People will bump into this part: it closes the rear end of the robot arm's biggest joints, over live electronics and cables.

The joint's end face is 176 mm across; take it and the joint's axis as datums. Three M4 threads lie on a 160 mm circle, the first toward the joint's side branch. They start 3 mm below the face, under a loose metal plate that your part must clamp down at the screws. A foam gasket, 1.5 mm thick with 7.2 mm holes round the screws, lies between and must end up 1 mm thick.

Cables arch up to 10 mm above the face. The outside must have no sharp edge or standing screw head, and should take a firm push from a hand, 140 N. It is a visible part in the house's light blue, used indoors. 600 a year.

A shell with rounded edges, hidden screws and its own colour points to moulding. ABS takes knocks and needs no paint, and 600 a year can carry a simple mould that opens in one direction.

The cap is a 3 mm shell standing 24 mm above the joint's face. It leaves 21 mm inside on the flat half, twice what the cables need. Toward the branch the top falls by 7°, with eight grooves 0.7 mm deep across it. The outer edge has a 6 mm radius, for people's sake, and the side wall a 2° draft.

Screw heads sink into 7.8 mm wells with 3 mm floors. The wells' walls are 1.7 mm, thinner than the shell, to limit sink marks. Only on the outer side do they merge with the side wall, into up to 4 mm, and a faint sink mark may show there. The wells' mouths cut into the rounded outer edge, where people can touch them. Left plain, they would have a corner down to 63°, so they are rounded with a radius of 0.5 mm. Under each well a foot 1 mm high passes through the gasket and stands on the metal plate. It clamps the plate and fixes the foam's squeeze, so a screw at its right torque neither crushes the seal nor bends the shell. An over-tightened one still can: the foot is a ring of 6.6 mm round a 4.5 mm hole, 18 mm², and ABS yields at about 40 MPa, so it gives way at 730 N, which an M4 screw reaches at 0.6 N m. Tighten the screws to 0.3 N m above their running torque; that gives 375 N, or 20 MPa on the foot.

The model, in build123d:

```python
"""Large joint cap. z = 0 is its rim, 1 mm above the joint's face; the side branch lies toward +x."""

import math
from dataclasses import dataclass
from build123d import *

CLEAR = {3: 3.4, 4: 4.5, 5: 5.5, 6: 6.6, 8: 9, 10: 11, 12: 13.5, 16: 17.5}


@dataclass(frozen=True)
class Socket:
    """The register between two links: a spigot in a bore, held by a ring of countersunk radial screws."""
    d: float
    bore: float
    depth: float
    spigot_wall: float
    screw: int
    screw_length: float
    screws: int
    seat: float  # from the mouth to the screws


@dataclass(frozen=True)
class Reducer:
    """Hollow strain wave unit with its crossed roller bearing; heights count from its flange's seat."""
    size: int
    ratio: int
    torques: tuple  # at 2000 rpm, highest mean, repeated peak
    flange_d: float
    flange_t: float
    pcd: float
    screw: int
    screw_length: float
    body_d: float
    body_depth: float
    out_height: float
    out_d: float
    out_pcd: float
    out_screw: int
    out_screws: int
    dowel: tuple  # in its output: diameter, length
    bore: float
    grams: tuple  # housing, output, input shaft


@dataclass(frozen=True)
class Motor:
    """Frameless 48 V torque motor."""
    d: float
    stack: float
    overhang: float  # of the windings at each end
    rim: float
    gap_d: float
    bore: float
    slots: int
    poles: int
    torque: float
    grams: tuple  # stack, windings, rotor


@dataclass(frozen=True)
class Brake:
    """The case of a spring-applied brake, and the seat with two flats that drives its disc."""
    d: float
    h: float
    pcd: float
    screw: int
    screw_length: float
    seat: float
    flats: float
    grams: float


@dataclass(frozen=True)
class Core:
    """What sits on and round the rotor shaft; base, shoulder and elbow share one set, the wrists the other."""
    name: str
    input_d: float  # reducer's input end
    input_height: float
    input_pcd: float
    input_screw: int
    shaft_bore: float
    journal: float
    bearing_d: float
    wave_strip: float
    ring_seat: float
    ring_d: float
    tube_d: float
    tube_bore: float
    tube_tip: float  # takes the output encoder's ring
    brake: Brake
    pillar_pcd: float
    board_d: float
    board_hole: float
    notch: float  # width of the motor leads' way through the bearing plate
    phase: float  # phase leads and power pair, over their insulation
    wire: float


@dataclass(frozen=True)
class Drive:
    """One size of joint. The drum's axis is z, with the output toward -z; the branch points to +x."""
    name: str
    drum: float
    wall: float
    end: float  # from the branch's axis to the output end
    top: float  # and to the cap
    reach: float  # from the drum's axis to the branch's mouth
    blend: float
    cap: float
    cap_screw: int
    cap_ribs: int
    ring_bore: float  # takes the motor housing
    ring_depth: float
    flange_t: float  # motor housing's flange
    web: float  # output flange under its screws
    out_screw_length: float
    rotor_screw_length: float
    socket: Socket
    reducer: Reducer
    motor: Motor
    core: Core
    brake_torque: float
    rated: float
    peak: float
    speed: float

    # Heights along the drum's axis, from the output to the cap
    collar = property(lambda j: j.output - 2)  # seats on the next link's mouth
    output = property(lambda j: j.seat - j.reducer.out_height)
    seat = property(lambda j: -j.end - j.flange_t)
    input = property(lambda j: j.seat + j.reducer.body_depth + j.core.input_height)
    stack_start = property(lambda j: j.input + j.motor.overhang + 0.5)
    stack_end = property(lambda j: j.stack_start + j.motor.stack)
    rotor_end = property(lambda j: j.stack_end + MAGNET_OVERHANG)
    hub_end = property(lambda j: min(j.rotor_end, j.input + ROTOR_HUB))
    plate = property(lambda j: j.stack_end + j.motor.overhang + 2.5)
    bearing = property(lambda j: j.plate + 1)
    brake = property(lambda j: j.plate + PLATE_T)
    brake_back = property(lambda j: j.brake + j.core.brake.h)
    board = property(lambda j: j.brake_back + BOARD_PILLAR)
    shaft_end = property(lambda j: j.brake_back + 1 + RING_W)
    cooled = property(lambda j: j.board < j.top)  # its cover plate lies in the housing, and takes the board's heat there
    cover_t = property(lambda j: HEAT_PLATE_T if j.cooled else COVER_T)
    cover = property(lambda j: j.top - HEAT_PLATE_T if j.cooled else j.board + BOARD_T + COVER_PILLAR)
    tube_end = property(lambda j: j.brake_back + 2 * READER_H + 1)


MAGNET_OVERHANG = 2
ROTOR_HUB = 34
PLATE_T = 12
READER_H = 10
RING_W = 9
BOARD_PILLAR, COVER_PILLAR, BOARD_T, COVER_T = 25, 12, 1.6, 1.5
HEAT_PLATE_T = 3
CAP_WALL, CAP_EDGE, CAP_CREASE, CAP_SLOPE, CAP_DRAFT, CAP_FLOOR = 3, 6, 30, 7, 2, 3
CAP_GAP = 1
CAP_MOUTH = 0.5  # radius round the mouths of the screw wells, which people can touch
LARGE_CORE = Core("Large", input_d=64, input_height=8, input_pcd=55, input_screw=4, shaft_bore=30, journal=40, bearing_d=52, wave_strip=0.6, ring_seat=36, ring_d=56,
                  tube_d=28, tube_bore=20, tube_tip=24, brake=Brake(104, 18, pcd=94, screw=4, screw_length=25, seat=39.5, flats=37, grams=800),
                  pillar_pcd=92, board_d=112, board_hole=22, notch=14, phase=3.5, wire=4.5)
LARGE = Drive("Large", drum=176, wall=6, end=92, top=90, reach=115, blend=8, cap=24, cap_screw=4, cap_ribs=8,
              ring_bore=148, ring_depth=23, flange_t=6, web=8, out_screw_length=20, rotor_screw_length=40,
              socket=Socket(d=160, bore=146, depth=19, spigot_wall=10, screw=6, screw_length=16, screws=16, seat=10),
              reducer=Reducer(40, 120, (382, 586, 802), flange_d=170, flange_t=14, pcd=158, screw=6, screw_length=30, body_d=140, body_depth=40, out_height=30,
                              out_d=118, out_pcd=100, out_screw=8, out_screws=12, dowel=(6, 16), bore=46, grams=(5100, 1540, 660)),
              motor=Motor(115, 50, 6.5, rim=2.8, gap_d=87, bore=72, slots=24, poles=28, torque=8.2, grams=(1330, 330, 680)),
              core=LARGE_CORE, brake_torque=8, rated=580, peak=800, speed=120)
UP = (Align.CENTER, Align.CENTER, Align.MIN)
DOWN = (Align.CENTER, Align.CENTER, Align.MAX)
FLIP = Rot(180, 0, 0)


def spots(points, z=0, under=False):
    return [Pos(x, y, z) * (FLIP if under else Pos()) for x, y in points]


def polar(radius, angle):
    return radius * math.cos(math.radians(angle)), radius * math.sin(math.radians(angle))


def cap_spots(j):
    return [polar(j.drum / 2 - 1.5 * j.cap_screw - 2, 120 * i) for i in range(3)]


def cap_dome(j, inset=0):
    """A cap's outside, or with inset its hollow: flat on the far half, falling toward the branch."""
    r, h = j.drum / 2 - inset, j.cap - CAP_GAP - inset
    with BuildPart() as dome:
        Cone(r, r - h * math.tan(math.radians(CAP_DRAFT)), h, rotation=(0, 0, 180), align=UP)
        split(bisect_by=Plane(Location((0, 0, h), (0, CAP_SLOPE, 0))), keep=Keep.BOTTOM)
        fillet(dome.edges().filter_by(Axis.Y), CAP_CREASE - inset)
        fillet([e for e in dome.edges() if e.geom_type != GeomType.LINE and e.bounding_box().min.Z > 1], CAP_EDGE - inset)
    return dome.part


def cap_bosses(j):
    well, h = 0.75 * j.cap_screw + 0.9, j.cap
    with BuildPart() as bosses:
        with Locations(*cap_spots(j)):
            Cone(well + 1.7, well + 1.7 + h / 60, h, align=UP)
    return bosses.part


def cap_feet(j):
    """They pass through the gasket and set its squeeze."""
    with BuildPart() as feet:
        with Locations(*cap_spots(j)):
            Cone(j.cap_screw / 2 + 1.3, j.cap_screw / 2 + 1.4, CAP_GAP, align=DOWN)
    return feet.part


def cap_recesses(j):
    """Screw wells, and the grooves between the ribs."""
    well, h, pitch = 0.75 * j.cap_screw + 0.9, j.cap, round(0.042 * j.drum, 1)
    with BuildPart() as recesses:
        with Locations(*[at * Rot(0, 0, 180 + 120 * i) for i, at in enumerate(spots(cap_spots(j), CAP_FLOOR))]):  # seams inward, clear of the rounded edge
            Cone(well, well + h / 60, h, align=UP)
            Cone(CLEAR[j.cap_screw] / 2, CLEAR[j.cap_screw] / 2 + 0.08, CAP_FLOOR + CAP_GAP, align=DOWN)
        if j.cap_ribs:
            with BuildSketch(Plane(Location((0, 0, j.cap - CAP_GAP), (0, CAP_SLOPE, 0)) * Rot(90, 0, 0))):
                for i in range(j.cap_ribs):
                    x = 5 + i * pitch
                    Polygon((x - 1.2, -0.7), (x + 1.2, -0.7), (x + 2.4, 1), (x - 2.4, 1), align=None)
            extrude(amount=j.drum / 2, both=True)
    return recesses.part


def cap_mouths(j, edges):
    """Those of a cap's edges that run round the mouths of its screw wells."""
    well = 0.75 * j.cap_screw + 0.9
    return [e for e in edges if e.geom_type != GeomType.LINE and (e @ 0.5).Z > CAP_FLOOR + 1
            and any(math.dist(tuple(e @ 0.5)[:2], spot) < well + 1 for spot in cap_spots(j))]


j = LARGE

with BuildPart() as cap:
    add(cap_dome(j))
    add(cap_dome(j, CAP_WALL) - cap_bosses(j), mode=Mode.SUBTRACT)
    add(cap_feet(j))
    add(cap_recesses(j), mode=Mode.SUBTRACT)
    fillet(cap_mouths(j, cap.edges()), CAP_MOUTH)

result = cap.part
```
